Spectators should see each wheel of this combat robot turning, yet opponents will hit the cover over it. Design that cover; we need two a year.

Datum: the middle of the opening's lower edge, on the frame's outer face. The opening is 310 mm wide between the neighbouring walls, and the frame reaches from 0 to 247 mm high. A steel bar lies behind the lower edge and another behind the upper. There are no posts at the sides.

M6 screws go into the bars at 0 and 105 mm to either side, at heights of 14 and 233 mm. The frame is drilled from your part, after welding.

The tyre runs 37 mm behind the frame's face. A shove of 500 N in the middle must not press the cover onto it. The cover comes off at every tyre change, and the robot travels in a van in summer and winter.

Polycarbonate is clear and bends under a blow where acrylic would crack. The part is a flat sheet with its outline and holes routed, so it needs no tool of its own.

With support only at top and bottom, it works as a beam 219 mm long between the screw rows. At 6 mm thick, 500 N spread across its width bends it about 9 mm, and the stress is near 15 MPa. At 4 mm it would bend about 29 mm, uncomfortably near the tyre at 37.

The sheet is 309 mm wide, 0.5 mm short of each wall, and fills the full 247 mm of height.

Plastic grows more with heat than steel, so the holes are 7.5 mm for M6 and leave 0.75 mm all round. They sit 14 mm from the upper and lower edges, which leaves over 10 mm of sheet beyond each hole.

CAD program (CadQuery, mm):

```python
"""Window, drawn lying flat: the origin is the brief's datum, y is up and z points out of the frame.

The heights in the constants count from the ground, 30 mm below the datum.
"""

import cadquery as cq

SIDE_X = 155
SIDE_Z = 280
BOTTOM = 30  # lower edge of the walls
PANE_T = 6
PANE_GAP = 0.5  # the sheet stops this far short of the wall at each side
PANE_HOLE = 7.5  # M6, with room for the polycarbonate to move; the frame is drilled from these holes after welding
WINDOW_SCREWS_X, WINDOW_SCREWS_Z = (-105, 0, 105), (44, 263)
RIB_T = 3
WINDOW_TOP = SIDE_Z - RIB_T

window = (
    cq.Workplane("XY")
    .box(2 * (SIDE_X - PANE_GAP), WINDOW_TOP - BOTTOM, PANE_T, centered=(True, False, False))
    .faces(">Z")
    .workplane(origin=(0, 0, PANE_T))
    .pushPoints([(x, z - BOTTOM) for x in WINDOW_SCREWS_X for z in WINDOW_SCREWS_Z])
    .hole(PANE_HOLE)
)

result = window
```
